- In a drone's lift motor, this piece keeps the inner rings of two ball bearings apart.
- The bearings are 6003: 17 mm bore, 10 mm wide, inner rings 22.8 mm across.
- The housing has a shoulder for each outer ring; the two shoulders are 18 mm apart and face away from each other.
- The 17 mm shaft passes through. A retainer screw M8 at its end clamps the stack of inner rings with about 12 kN.
- It turns with the shaft, at up to 2,600 rpm.
- 80,000 a year.

The length decides how the bearings run. The outer rings sit on shoulders 18 mm apart, so the inner rings must be held at 18 mm too. Shorter, and the clamp screw would squeeze the balls; longer, and the shaft would have play. So both ends are ground to length and parallel.

The rest is a plain ring, sawn from 6061-T6 tube. The outside is 22 mm, so it bears on the inner rings only. The bore is 18 mm and slides over the shaft with 0.5 mm all round.

Its end area is 126 mm², so 12 kN presses with 95 MPa, about a third of the yield stress. Tumbling takes off the burrs, which would otherwise get into the bearings.

The model, in CadQuery:

```python
"""Bearing spacer."""

import cadquery as cq

MOUNT_TOP = 58
BEARING_WIDE = 10
BEARING_Z = (MOUNT_TOP, 86)

d = 22
bore = 18
high = BEARING_Z[1] - BEARING_Z[0] - BEARING_WIDE

ring = cq.Workplane("XY").circle(d / 2).circle(bore / 2).extrude(high)

result = ring
```
